- Hub that turns a toy car's wheel with its axle, yet lets the wheel come off.
- Datum: the axle's end face; plus is outboard.
- Axle: steel, knurled 3.7 mm from -7 to 0, tapped M2 in its end.
- A bush face lies at -7.2. It must not be pinched, but it stops the hub when the wheel is pushed inboard.
- Wheel rim: hexagonal socket, 7.15 mm across flats, from 1.1 to 6.8. An M2 x 12 screw clamps it from outside.
- Wheel's middle plane at 0.
- Loads: 0.15 N m of drive, and 100 N across the wheel in a knock.
- Used in dust and sand; wheels are changed often.
- 20,000 a year.

The hub stays on the axle for good, and only the rim is taken off. Nylon suits both tasks: it stretches over a knurl without cracking, and its flats stand repeated wheel changes.

A round body, 8.4 mm at its inner end, is bored 3.62 mm for a 0.08 mm press. Between the lead-ins of bore and axle it grips 6.3 mm of knurl, so the drive shears the joint at only about 1.1 MPa. It ends 0.3 mm clear of the bush, and so far the wheel can be pushed inboard before the hub's end stops on the bush. The axle's end meets the bore's floor and sets the depth.

Outboard comes a hexagon, 7 mm across flats and 6 mm long, with a chamfered lead-in. Its root lies within 1 mm of the wheel's middle plane, so a knock hardly bends it. The screw passes through a 2.2 mm hole into the steel; no thread is cut in plastic.

CAD program (CadQuery, mm):

```python
"""Wheel hex. z = 0 is its inner end, 6.9 mm inboard of the axle's end face; +z looks outboard. HUB_X and HUB_END count from the car's middle."""

from math import cos, radians, sin, tan
import cadquery as cq

DRAFT = 1.0
HEX_AF, HEX_L, HUB_D, HUB_X, HUB_END = 7, 6, 8.4, 71.3, 85
KNURL_D = 3.7
KNURL_L = 7
KNURL_PRESS = 0.08
HUB_SEAT = KNURL_L - 0.1  # a hub is pressed on until the shaft's end meets the floor of this bore
WHEEL_SCREW = 2


def lean(height, draft=DRAFT):
    return abs(height) * tan(radians(draft))


def turned(profile):
    """A closed profile of (radius, height), revolved about the z axis."""
    return cq.Workplane("XZ").polyline(profile).close().revolve(360, (0, 0, 0), (0, 1, 0))


def hexagon(across, z0, z1):
    """A hexagonal prism, across its flats, with a corner on +x."""
    r = across / 2 / cos(radians(30))
    corners = [(r * cos(radians(a)), r * sin(radians(a))) for a in range(0, 360, 60)]
    return cq.Workplane("XY", origin=(0, 0, z0)).polyline(corners).close().extrude(z1 - z0)


SCREW_BORE = WHEEL_SCREW / 2 + 0.1


def knurl_bore():
    """The blind seat that a shaft's knurled end is pressed into, from z = 0."""
    r = (KNURL_D - KNURL_PRESS) / 2
    return turned([(0, 0), (r + 0.2, 0), (r, 0.3), (r, HUB_SEAT), (0, HUB_SEAT)])


length = HUB_END - HUB_X
shoulder = length - HEX_L

boss = turned([(0, 0), (HUB_D / 2, 0), (HUB_D / 2 + lean(shoulder), shoulder), (0, shoulder)])
screw_bore = turned(
    [(0, HUB_SEAT), (SCREW_BORE, HUB_SEAT), (SCREW_BORE + 0.07, length - 0.3), (SCREW_BORE + 0.35, length), (0, length)]
)

result = (
    boss.union(hexagon(HEX_AF, shoulder, length).faces(">Z").edges().chamfer(0.4))
    .cut(knurl_bore())
    .cut(screw_bore)
)
```
